This small panel holds the power switch and the charging socket on top of a prosthetic forearm. It takes thumb presses on the switch and the push and pull of a charging plug, with some sweat and rain.

Measure from the panel's centre, x along the forearm toward the wrist, z outward.
- The surrounding cover leaves an opening of 52.4 × 19.4 mm with rounded corners. Its skin crests about 0.7 above z = 0.
- Underneath lies the forearm's core, a rounded surface of about 31 mm radius that crests about 1.6 below z = 0. It has an opening of 47 × 14 mm for the wiring. The panel is bonded to the frame around that opening.
- Switch at x = 16: M10 thread, 12 mm flange on z = 0, nut 12 across flats.
- Charging socket at x = −1: M8 thread, 10 mm flange on z = 0, nut 10 across flats.

Quantity: 300 a year.

The underside has to sit on a curved, tapering core, and only 300 are needed, so I print the panel in PA12 powder and paint it.

The outline is 52 × 19 mm with R4 corners, 0.2 mm clear of the cover. Its border is 2.2 mm wide and shaped underneath to the core's surface. That border is the bonding face, and it carries presses on the switch straight into the core.

Inside the border the floor is 1.6 mm thick, for the two nuts to clamp. The recess under it is 14.6 mm wide, and the larger nut measures 13.9 mm over its corners. That leaves 0.35 mm a side, while powder printing holds only 0.2 to 0.3 mm. A recess of 14 mm, to match the core's opening, would leave under 0.1 mm a side, and the nut might jam. The core's opening stays 14 mm wide, so the nut is tightened before bonding and left with two of its flats along x.

The holes are 10.2 and 8.2 mm, 0.2 mm over the threads. Printing error and paint can use that up, so both must be drilled out to size after painting. A rim 1.2 mm wide stands 0.6 mm above the floor and frames both flanges. At the panel's two ends that is close to the height of the surrounding skin; along the sides, where the skin curves down, the rim stands about 1.3 mm proud of it.

The rim also holds sweat and rain round the flanges, and the two clearance holes under them would let it through to the wiring. So I have both flanges bedded in a thin bead of neutral-cure silicone when they are fitted. It gives off no acid to attack the contacts, and a new switch or socket needs a new bead.

The model, in CadQuery:

```python
"""Switch panel, drawn in place on the forearm, whose axis is X, with the wrist toward +X.

The panel's centre, from which the brief measures, lies at x = -133, z = 32.6; its plane dips 5 degrees toward the wrist.
"""

import cadquery as cq

ARM_LINE = [(-23.5, 25), (-48, 26.4), (-73, 28), (-108, 31), (-143, 34.3), (-180, 37.5), (-210, 42), (-240, 46)]
ARM_COVER_T = 2.4
PANEL_X, PANEL_L, PANEL_W, PANEL_Z, PANEL_SLOPE, SWITCH_X, JACK_X = -133, 52, 19, 32.6, 5, 16, -1


def forearm(outer):
    """The forearm at a depth under its outside."""
    skin = [(x, r - outer) for x, r in ARM_LINE]
    return (
        cq.Workplane("XY")
        .spline(skin)
        .lineTo(ARM_LINE[-1][0], 0)
        .lineTo(ARM_LINE[0][0], 0)
        .close()
        .revolve(360, (0, 0, 0), (1, 0, 0))
    )


def panel_block(start, end, more=0.0):
    """The panel's outline, grown by more, run from start to end along Z."""
    return (
        cq.Workplane("XY", origin=(0, 0, start))
        .rect(PANEL_L + 2 * more, PANEL_W + 2 * more)
        .extrude(end - start)
        .edges("|Z")
        .fillet(4)
    )


def rod(d, x):
    return cq.Workplane("XY", origin=(x, 0, 1)).circle(d / 2).extrude(-8)


panel = (
    panel_block(-6, 0.6)
    .cut(panel_block(0, 1, -1.2))
    .cut(panel_block(-7, -1.6, -2.2))  # the larger nut turns in the recess
    .cut(rod(10.2, SWITCH_X))
    .cut(rod(8.2, JACK_X))  # silicone under the flanges seals both
    .rotate((0, 0, 0), (0, 1, 0), PANEL_SLOPE)
    .translate((PANEL_X, 0, PANEL_Z))
    .cut(forearm(ARM_COVER_T))
)

result = panel
```
